- Job: keep a full water tank from sliding sideways on the chassis of a cleaning robot. One stands at each end of the tank.
- The tank is plastic, 620 mm long, and weighs up to 80 kg full. Its lower edges are rounded to about 22 mm. It is lowered in from above.
- Leave 6 mm of play at each end for moulding tolerance.
- Datum: the tank's end face at the top of the chassis plate. A slot of 24.25 × 5.01 mm, long side across the robot, has its middle 26 mm outside it. The plate is 4.76 mm mild steel and runs on to about 75 mm.
- Load: 400 N sideways, half the tank's weight, in a bump or a sharp turn.
- Damp, with detergent.
- 300 a year.

The tank's edge is round up to 22 mm, so the stop has to reach higher than that. Its upright edge runs to 40 mm, and above it a slope to 48 mm guides the tank as it comes down.

A flat piece of 4.76 mm S235 standing on edge is enough; a bent angle would add an operation. With 400 N at 40 mm, the root sees 16 N m on 4.76 × 40² / 6 = 1,269 mm³, or 13 MPa. The back slopes from 40 mm wide at the foot to a narrow top, because the bending falls off upward too.

A 24 mm tab drops into the slot and puts the upright edge 6 mm from the tank without measuring. The piece is laser-cut, welded to the plate and powder-coated with it.

The model, in build123d:

```python
"""Tank stop. Keeps a tank from sliding sideways; its top leads the tank in.

Drawn lying flat: x points away from the tank and y is up once it stands. The origin is at the foot of the upright edge,
on top of the chassis plate and 6 mm outside the tank's end face.
"""

from build123d import *

PLATE = 4.76
TAB_LONG = 24
TAB_HIGH = 4
STOP_WIDTH = 40


def outline(corners, plane=Plane.XY):
    """A closed sketch through (u, v) or (u, v, corner radius)."""
    with BuildSketch() as sketch:
        Polygon(*[c[:2] for c in corners], align=None)
        for u, v, radius in (c for c in corners if len(c) == 3):
            fillet(sketch.vertices().sort_by_distance((u, v, 0))[0], radius)
    face = sketch.face()
    return plane * (face if face.normal_at().Z > 0 else -face)


def holes(points, diameter, at=(0, 0)):
    """Round holes in the sketch that is being drawn."""
    with Locations(*[(at[0] + x, at[1] + y) for x, y in points]):
        Circle(diameter / 2, mode=Mode.SUBTRACT)


def plate(corners, *drilled, thickness=PLATE, slots=(), tabs=()):
    """A flat plate, with groups of holes as (points, diameter), slots as (from, to, width), and tabs at points of its level edges."""
    with BuildPart() as piece:
        with BuildSketch():
            add(outline(corners))
            for at in tabs:
                with Locations(at):
                    Rectangle(TAB_LONG, 2 * TAB_HIGH)
            for points, diameter in drilled:
                holes(points, diameter)
            for start, end, wide in slots:
                SlotCenterPoint((Vector(start) + Vector(end)) / 2, end, wide, mode=Mode.SUBTRACT)
        extrude(amount=thickness)
    return piece.part


result = plate([(0, 0), (STOP_WIDTH, 0), (12, 48, 3), (4, 48, 3), (0, 40)], tabs=[(STOP_WIDTH / 2, 0)])
```
